At a robot's elbow, a rocking lever passes the level of the turret on to the wrist through two rods. It turns on a fixed 30 mm journal, on two 32006 taper roller bearings. From that axis, with x toward the tool and y up, the rods' 25 mm pins enter it from the upper arm's side at (-305, 95) and (215, 157), each in a pair of 6005 bearings. Slack or skewed axes would tilt the load. If the forearm overruns, a stud strikes a bumper seated on the lever at (3, 112), 36 mm from its middle plane toward the upper arm, with 17 kN toward -x; the rear rod answers with up to 9 kN. The upper arm passes 56 mm from that plane. Two M5 screws, 18 mm apart square to that plane, hold the bumper. The hub's bore also takes a 40 x 55 x 7 shaft seal at the upper arm's side; a cap on six M3 screws, on a 64 mm circle, closes its other end, and a cap snaps into each eye. The lever rides on the elbow, so it should be light. We need 300 each year.

Three bearing seats in an irregular outline, light and 300 times a year, point to a sand casting in A356. All three seats are bored in one set-up, which keeps the axes parallel.

The body is a plate 30 mm thick, with a window above the hub and a pocket 7 mm deep in its outer face. The face toward the upper arm stays mostly solid, because the stop hangs there. Behind the bumper's seat a wedge 32 mm wide runs back for 108 mm and leads the 17 kN into the plate. It ends 54 mm from the middle plane, clear of the upper arm.

The hub is 60 mm long, so the two taper cups can sit apart, on either side of a circlip in a plain through bore. That bore is made at one diameter from one side. The eyes are 36 mm thick: two ball bearings lie against a 2.5 mm floor and are held by a circlip.

The model, in CadQuery:

```python
"""Triangle: the rocking lever, from its own axis and middle plane.

X points toward the tool and Y up, as in the brief; Z, which the code calls UP, points away from the upper arm.
"""

import math
import cadquery as cq

REAR_EYE, FRONT_EYE = (-305, 95), (215, 157)  # the short sides of the two levelling parallelograms
FOREARM_RISE = 25
RISE_OVERRUN = 1.5
DRAFT, STOCK, LEAD_IN = 2, 3, 0.8
PITCH = {3: 0.5, 5: 0.8}
RUN_OUT = 3  # pitches of drilled hole under a blind thread
BUMPER_L, BUMPER_H, BUMPER_HOLES = 36, 53, 18  # length, height, from screw to screw
BALL = (25, 47, 12)
TAPER = (30, 55, 17)  # 32006
EYE_L = 36
EYE_FLOOR = 2.5
HUB_L, HUB_CLIP = 60, 29  # length of the hub; the circlip between its cups, from the face toward the upper arm
CLIP_GROOVE = {BALL: (49.5, 1.85), TAPER: (58, 2.15)}
CUP_SEAT = TAPER[1] - 0.045
BALL_SEAT = BALL[1] - 0.012  # M7; the rings lie between a shoulder and a circlip
HUB_CAP_CIRCLE = 64
CAP_NECK = 5
CAP_GROOVE = 0.45

STUD_AT = (118, 64)
STUD_BAR = 41.275
EYE_R, HUB_R, LINK_HALF, LINK_RECESS = 32, 41, 15, 7
HUB_SEAT_D = 2 * HUB_R + 4
TRIANGLE = [(-305, 70, 6), (-120, 60, 230), (-25, -22, 6), (30, -16, 6), (140, 70, 300), (226, 137, 6), (203, 177, 6), (60, 132, 400), (-305, 120, 6)]
TRIANGLE_RECESS = [(-262, 78, 6), (-116, 70, 240), (-14, -18, 6), (14, -16, 6), (134, 78, 300), (182, 116, 6), (166, 154, 6), (62, 122, 410), (-262, 111, 6)]
TRIANGLE_FAR_RECESS = [(-262, 78, 6), (-150, 72, 6), (-150, 114, 6), (-262, 111, 6)]  # the rest of that face is solid, and carries the stop
TRIANGLE_WINDOW = [(-92, 72, 6), (-50, 48, 10), (0, 56, 80), (56, 50, 10), (92, 78, 6), (88, 102, 6), (10, 92, 200), (-78, 90, 6)]
STUD_ANGLE = math.radians(FOREARM_RISE + RISE_OVERRUN)
STUD_MEETS_X = STUD_AT[0] * math.cos(STUD_ANGLE) - STUD_AT[1] * math.sin(STUD_ANGLE)
RISE_BUMPER_AT = (STUD_MEETS_X - STUD_BAR / 2 - BUMPER_H, 112, -LINK_HALF - 3 - BUMPER_L / 2)
TRIANGLE_LUG = (-105, RISE_BUMPER_AT[1] - 16, RISE_BUMPER_AT[0] + STOCK + 1, RISE_BUMPER_AT[1] + 16)
TRIANGLE_LUG_Z, TRIANGLE_SEAT_Z, TRIANGLE_LUG_T = RISE_BUMPER_AT[2] - BUMPER_L / 2, -LINK_HALF - 2, 20  # the lug ends flush with its bumper, clear of the upper arm's cast rim


def outline(corners, on="XY", at=(0, 0, 0)):
    """The closed wire through the corners (x, y); a third number rounds that corner."""
    path = cq.Workplane(on, origin=at)
    for i, (x, y, *r) in enumerate(corners):
        p = cq.Vector(x, y)
        a = (cq.Vector(*corners[i - 1][:2]) - p).normalized()
        b = (cq.Vector(*corners[(i + 1) % len(corners)][:2]) - p).normalized()
        half = a.getAngle(b) / 2
        run = r[0] / math.tan(half) if r else 0
        start = p + a * run
        path = path.lineTo(start.x, start.y) if i else path.moveTo(start.x, start.y)
        if r:
            mid = p + (a + b).normalized() * (r[0] * (1 / math.sin(half) - 1))
            end = p + b * run
            path = path.threePointArc((mid.x, mid.y), (end.x, end.y))
    return path.close()


def turn(profile, at=(0, 0, 0)):
    """Revolves the corners (radius, height) about the upright axis through at."""
    return outline(profile, "XZ", at).revolve(360, (0, 0, 0), (0, 1, 0))


def slab(corners, height, edge=4, draft=DRAFT):
    """Half a cast shape: its outline at the parting, and draft toward the rounded rim."""
    return outline(corners).extrude(height, taper=draft).faces(">Z").edges().fillet(edge)


def window(corners, reach):
    """A cast opening that is narrowest at the parting."""
    waist = outline(corners).val()
    wires = [
        waist.offset2D(abs(z) * math.tan(math.radians(DRAFT)) + 0.01)[0].moved(cq.Location((0, 0, z)))
        for z in (-reach, 0, reach)
    ]
    return cq.Workplane(obj=cq.Solid.makeLoft(wires, True))


def boss(r, low, high, edge=4):
    """The profile of a round cast boss."""
    lean = math.tan(math.radians(DRAFT))
    return [(0, low), (r + low * lean, low, edge), (r, 0), (r - high * lean, high, edge), (0, high)]


def half_boss(r, high, edge=4):
    """The profile of a round cast boss, from the parting up."""
    return [(0, 0), (r, 0), (r - high * math.tan(math.radians(DRAFT)), high, edge), (0, high)]


def meets_eye(edge, eye):
    """Whether the edge is in the corner between an eye's boss and the link."""
    p = edge.positionAt(0.5)
    r = math.hypot(p.x - eye[0], p.y - eye[1])
    return edge.geomType() != "LINE" and EYE_R - 1 < r < EYE_R + 0.01 and 0.1 < p.z < LINK_HALF + 0.1


def spot_face(d, x, y, z):
    return cq.Workplane("XY", origin=(x, y, z)).circle(d / 2).extrude(-STOCK - 5)


def tap(d, depth):
    """A blind tapped hole, down from the origin."""
    r, core = d / 2, round(d - PITCH[d] + 0.001, 1) / 2
    end = -depth - RUN_OUT * PITCH[d]
    return turn([(0, 1), (r, 1), (r, -depth), (core, -depth), (core, end), (0, end - 0.6 * core)]).val()


# half of the link with its eyes, from the parting up; the seam of each boss lies away from the link
link = slab(TRIANGLE, LINK_HALF)
for eye, r, seam in ((REAR_EYE, 4, 180), (FRONT_EYE, 2, 0)):
    eye_boss = turn(half_boss(EYE_R, EYE_L / 2 + STOCK)).rotate((0, 0, 0), (0, 0, 1), seam)
    link = link.union(eye_boss.translate((*eye, 0)))
    link = link.edges().filter(lambda e: meets_eye(e, eye)).fillet(r)

# casting
recess_depth = LINK_RECESS + 0.5
recess_draft = min(12, 90 / LINK_RECESS)
triangle = (
    link
    .mirror("XY", union=True)
    .cut(slab(TRIANGLE_RECESS, recess_depth, 2.5, recess_draft).mirror("XY").translate((0, 0, LINK_HALF + 0.5)))
    .cut(slab(TRIANGLE_FAR_RECESS, recess_depth, 2.5, recess_draft).translate((0, 0, -LINK_HALF - 0.5)))
    .cut(window(TRIANGLE_WINDOW, 20))
    .union(turn(boss(HUB_R, EYE_L / 2 - HUB_L - STOCK, EYE_L / 2 + STOCK)))
)

x0, y0, x1, y1 = TRIANGLE_LUG
lug = slab([(x0, y0, 4), (x1, y0, 4), (x1, y1, 4), (x0, y1 - 6, 4)], -TRIANGLE_LUG_Z, 1.5, 1.2).mirror("XY")
lug = lug.cut(
    cq.Workplane("XZ", origin=(0, y1, 0))
    .polyline([(x0, 2 - LINK_HALF), (x1 - TRIANGLE_LUG_T, TRIANGLE_LUG_Z), (x0, TRIANGLE_LUG_Z)])
    .close()
    .extrude(y1 - y0)
)
triangle = triangle.union(lug)

# machined faces
triangle = (
    triangle
    .cut(cq.Workplane("XY", origin=(0, 0, EYE_L / 2)).rect(1000, 1000).extrude(STOCK + 5))
    .cut(spot_face(HUB_SEAT_D, 0, 0, EYE_L / 2 - HUB_L))
    .cut(
        cq.Workplane("XY", origin=(RISE_BUMPER_AT[0], y0, TRIANGLE_LUG_Z))
        .box(x1 - RISE_BUMPER_AT[0], y1 - y0, TRIANGLE_SEAT_Z - TRIANGLE_LUG_Z, centered=False)
    )
)

# hub bore, with its circlip groove and a lead-in at both ends
r = CUP_SEAT / 2
clip_d, clip_w = CLIP_GROOVE[TAPER]
clip = HUB_CLIP - HUB_L
triangle = triangle.cut(turn([
    (0, 0), (r + LEAD_IN, 0), (r, -LEAD_IN),
    (r, clip + clip_w), (clip_d / 2, clip + clip_w), (clip_d / 2, clip), (r, clip),
    (r, LEAD_IN - HUB_L), (r + LEAD_IN, -HUB_L), (0, -HUB_L),
], (0, 0, EYE_L / 2)))

# taps for the hub's cap and for the bumper
cap_tap, bumper_tap = tap(3, 7), tap(5, 9)
triangle = triangle.cut(
    cq.Workplane("XY", origin=(0, 0, EYE_L / 2))
    .polarArray(HUB_CAP_CIRCLE / 2, 30, 360, 6)
    .eachpoint(lambda loc: cap_tap.moved(loc), True)
).cut(
    cq.Workplane("YZ", origin=RISE_BUMPER_AT)
    .pushPoints([(0, BUMPER_HOLES / 2), (0, -BUMPER_HOLES / 2)])
    .eachpoint(lambda loc: bumper_tap.moved(loc), True)
)

# bearing eyes: a groove for the cap, a groove for the circlip, and a shoulder
r = BALL_SEAT / 2
cap_r = BALL[1] / 2 + CAP_GROOVE
clip_d, clip_w = CLIP_GROOVE[BALL]
shoulder = EYE_FLOOR - EYE_L
clip = shoulder + 2 * BALL[2]
eye_bore = [
    (0, 0), (r + LEAD_IN, 0), (r, -LEAD_IN),
    (r, -CAP_NECK), (cap_r, -CAP_NECK), (cap_r, -CAP_NECK - clip_w), (r, -CAP_NECK - clip_w),
    (r, clip + clip_w), (clip_d / 2, clip + clip_w), (clip_d / 2, clip), (r, clip),
    (r, shoulder), (41 / 2, shoulder), (41 / 2, -EYE_L), (0, -EYE_L),
]
for eye in (REAR_EYE, FRONT_EYE):
    triangle = triangle.cut(spot_face(2 * EYE_R + 4, *eye, -EYE_L / 2)).cut(turn(eye_bore, (*eye, EYE_L / 2)))

result = triangle
```
